Inside a remote-controlled mower's right-hand rubber track, as seen from in front, this part carries the wheels; 300 are needed a year. Measured forward and up from the rear wheel's axle, the middle axle is at 333/0 and the idler's at 692/20, which must also move 60 mm back for a track change and 10 forward for stretch; all are M20. The road wheels are 124 mm across and 105 wide over their collars. The idler is 164 across and 72 wide, in a fork 104 wide, pushed by an M16 screw whose nuts, 487 to 517 forward, bear on a 6 mm plate welded into this part behind them and need a spanner from outside. A sprocket 197 across turns above, centred at 97/179. The mower's frame joins the inner side 56 mm from the track's centre, level with a line 70 above the axle. It bears 900 N of weight and 620 N sideways in turns, among mud and stones.

Three axles held at both ends suggest a channel, and turning it upside down lets mud fall out. I laser-cut it from 3 mm S235 and fold it, since 300 a year pays for no press tool. It is 112 mm wide, so the inside is 106, 1 mm more than a wheel with its collars; the axle bolt closes that gap.

The top plate must fit between wheels and sprocket. Its faces lie 67 and 70 mm above the axle: 5 clear of the wheels and about 10 below the teeth.

The idler is taller than the channel, so the top has a window 78 mm wide, long enough to clear the idler when it is 60 back. Its axle runs in slots 21 mm wide with 82 between end centres. A 47 mm notch opens the top and the outer wall for the spanner. The walls end 23 mm below the road wheels' axles, rounded about the rear one.

The part in FreeCAD (millimetres):

```python
"""Right beam."""

import math
import FreeCAD as App
import Part
from FreeCAD import Vector

CLEAR = {4: 4.5, 5: 5.5, 6: 6.6, 8: 9, 10: 11, 16: 17, 20: 21}  # clearance holes
BAND = 14
LUG = 17
WHEEL_D = 124
IDLER_D = 164
IDLER_RIMS = 72
REAR_AXLE, MID_AXLE = (365, LUG + BAND + WHEEL_D / 2), (32, LUG + BAND + WHEEL_D / 2)
IDLER_Z, IDLER_SLOT, IDLER_WINDOW = LUG + BAND + IDLER_D / 2, (-337, -255), -195  # the idler slides back 60 for a change of track
BEAM_T, BEAM_W, BEAM_TOP, BEAM_BOTTOM, BEAM_REAR, BEAM_FRONT = 3, 112, 163, 70, 333, -326
NOTCH = (-173, -126)


def polar(centre, radius, degrees):
    return (centre[0] + radius * math.cos(math.radians(degrees)), centre[1] + radius * math.sin(math.radians(degrees)))


def rounded_plate(length, width, height, corner, radius):
    """A box with the four edges along its shortest side rounded."""
    box = Part.makeBox(length, width, height, corner)
    thickness = min(length, width, height)
    return box.makeFillet(radius, [e for e in box.Edges if abs(e.Length - thickness) < 1e-6])


def rounded_bar(half, bottom, top, radius):
    """A bar along the beam with its two long top edges rounded."""
    bar = Part.makeBox(2 * half, BEAM_REAR - BEAM_FRONT, top - bottom, Vector(-half, BEAM_FRONT, bottom))
    edges = [e for e in bar.Edges if e.CenterOfMass.z > top - 0.01 and abs(e.CenterOfMass.x) > half - 0.01]
    return bar.makeFillet(radius, edges)


def make_right_beam():
    """An inverted channel about the track's centre; the notch lets a spanner reach the tension nuts.

    x runs outward from the track's centre, y toward the rear, z up from the ground; the rear axle is at y = 365, z = 93.
    """
    half, fold, nose = BEAM_W / 2, BEAM_TOP - 2 * BEAM_T, IDLER_Z - BEAM_BOTTOM
    across = Vector(BEAM_T, 0, 0)

    def at(y, z):
        return Vector(-half, y, z)

    # the sloping edge starts on the rear round at 45 degrees and leaves it a little further on
    axle, tail = at(*REAR_AXLE), REAR_AXLE[1] - BEAM_BOTTOM
    start = at(*polar(REAR_AXLE, tail, 45))
    slope = at(BEAM_REAR, fold - 2) - start
    slope.normalize()
    leave = start - slope * (2 * (start - axle).dot(slope))

    rear_round = Part.Arc(at(REAR_AXLE[0], BEAM_BOTTOM), at(REAR_AXLE[0] + tail, REAR_AXLE[1]), leave).toShape()
    upper = Part.makePolygon([leave, at(BEAM_REAR, fold - 2), at(BEAM_REAR, fold), at(BEAM_FRONT, fold),
                              at(BEAM_FRONT, IDLER_Z + nose)])
    front_round = Part.Arc(at(BEAM_FRONT, IDLER_Z + nose), at(BEAM_FRONT - nose, IDLER_Z), at(BEAM_FRONT, BEAM_BOTTOM)).toShape()
    lower = Part.LineSegment(at(BEAM_FRONT, BEAM_BOTTOM), at(REAR_AXLE[0], BEAM_BOTTOM)).toShape()
    wall = Part.Face(Part.Wire([rear_round, *upper.Edges, front_round, lower])).extrude(across)

    r = CLEAR[20] / 2
    for axle_at in (REAR_AXLE, MID_AXLE):
        wall = wall.cut(Part.makeCylinder(r, BEAM_T, at(*axle_at), Vector(1, 0, 0)))
    front, rear = IDLER_SLOT
    slot = Part.Wire([
        Part.LineSegment(at(front, IDLER_Z - r), at(rear, IDLER_Z - r)).toShape(),
        Part.Arc(at(rear, IDLER_Z - r), at(rear + r, IDLER_Z), at(rear, IDLER_Z + r)).toShape(),
        Part.LineSegment(at(rear, IDLER_Z + r), at(front, IDLER_Z + r)).toShape(),
        Part.Arc(at(front, IDLER_Z + r), at(front - r, IDLER_Z), at(front, IDLER_Z - r)).toShape(),
    ])
    wall = wall.cut(Part.Face(slot).extrude(across))
    other_wall = wall.translated(Vector(BEAM_W - BEAM_T, 0, 0))

    top = rounded_bar(half, fold - BEAM_T, BEAM_TOP, 2 * BEAM_T)
    top = top.cut(rounded_bar(half - BEAM_T, fold - BEAM_T, BEAM_TOP - BEAM_T, BEAM_T))
    beam = top.fuse([wall, other_wall]).removeSplitter()

    depth = 2 * BEAM_T + 1
    window = rounded_plate(IDLER_RIMS + 6, 2 * (IDLER_WINDOW - BEAM_FRONT), depth,
                           Vector(-(IDLER_RIMS + 6) / 2, 2 * BEAM_FRONT - IDLER_WINDOW, BEAM_TOP - depth), 6)
    top_notch = rounded_plate(2 * half + 16, NOTCH[1] - NOTCH[0], depth, Vector(-8, NOTCH[0], BEAM_TOP - depth), 8)
    side_notch = rounded_plate(BEAM_T, NOTCH[1] - NOTCH[0], 2 * (BEAM_TOP - 108), Vector(half - BEAM_T, NOTCH[0], 108), 8)
    for tool in (window, top_notch, side_notch):
        beam = beam.cut(tool)
    return beam.removeSplitter()


result = make_right_beam()
Part.show(result)
```
